Each arm of a folding drone is locked by a hand lever, and this catch holds the shut lever as a second safety; 800 are needed a year. It sits on a flat about 10 mm wide on the arm's collar, under the 4 mm high head of an M4 screw.

Take that screw and flat as datum. The shut lever passes 5 mm above the flat at the screw's head. Between 15 and 25 mm further along the arm it is 33 mm wide, and its top lies about 14.5 mm above the flat. The collar ends 20 mm past the screw. The lever comes down square to the flat and must snap in and out by hand, thousands of times, in rain and spray chemicals.

Something that flexes thousands of times in the wet, with 1 mm left between screw head and lever, points to thin stainless spring strip. I use 301, 0.6 mm thick, cut by laser and formed.

A 10 mm wide tail lies under the screw. Beyond it a band, also 10 mm wide, turns up into two wings that stand 33.4 mm apart inside, just clear of the lever. Higher up they lean in to a 30 mm waist, about 2 mm beyond the lever's top, so they press lightly on its upper edges, and flare again to lead it in.

To pass, the lever spreads each wing by 1.6 mm. The base is free outside the narrow flat and flexes too, so this takes about 12 N a wing and some 320 MPa at its foot, well within hard 301. If the base were held flat, the same snap would take about three times as much.

The model, in CadQuery:

```python
"""Lever keeper. Spring strip under a collar screw; its wings snap over the shut lever. Its length runs along z, out along the arm from the screw's axis; y points away from the flat, which lies at y = -0.3."""

import cadquery as cq

Z = cq.Vector(0, 0, 1)
SIDES = (1, -1)  # left, right
CLEAR = {3: 3.4, 4: 4.5, 5: 5.5, 6: 6.6}  # ISO 273 medium
KEEPER_T, KEEPER_R, KEEPER_BAND, KEEPER_TAIL = 0.6, 2.4, (15, 25), (10, 7)
KEEPER_WING = [(17, 0), (17, 12), (14.8, 16.5), (17.4, 20.5)]  # its waist lies beyond the shut lever
KEEPER_PATH = [(-x, y) for x, y in reversed(KEEPER_WING)] + KEEPER_WING


def strip(path, t, r, z):
    """A sheet t thick, bent along a centre line with inner radius r, from z[0] to z[1]."""
    points = [cq.Vector(*p) for p in path]
    ways = [(b - a).normalized() for a, b in zip(points, points[1:])]
    skins = []
    for side in SIDES:
        skin = []
        for k, p in enumerate(points):
            a, b = ways[max(k - 1, 0)], ways[min(k, len(ways) - 1)]
            q = p + Z.cross(a + b) * (side * t / 2 / (1 + a.dot(b)))
            turn = a.cross(b).z * side
            skin.append((q.x, q.y, 0 if abs(turn) < 1e-9 else r if turn > 0 else r + t))
        skins.append(skin)
    corners = skins[0] + skins[1][::-1]
    body = (
        cq.Workplane("XY", origin=(0, 0, z[0]))
        .polyline([(x, y) for x, y, _ in corners])
        .close()
        .extrude(z[1] - z[0])
    )
    for x, y, radius in corners:
        if radius:
            middle = (x, y, (z[0] + z[1]) / 2)
            body = body.edges("|Z").edges(cq.selectors.NearestToPointSelector(middle)).fillet(radius)
    return body


tail = (
    cq.Workplane("XY", origin=(0, 0, -KEEPER_TAIL[1]))
    .box(KEEPER_TAIL[0], KEEPER_T, KEEPER_TAIL[1] + KEEPER_BAND[0], centered=(True, True, False))
)
screw_hole = cq.Workplane("XZ").circle(CLEAR[4] / 2).extrude(1, both=True)

keeper = strip(KEEPER_PATH, KEEPER_T, KEEPER_R, KEEPER_BAND).union(tail).cut(screw_hole)

result = keeper
```
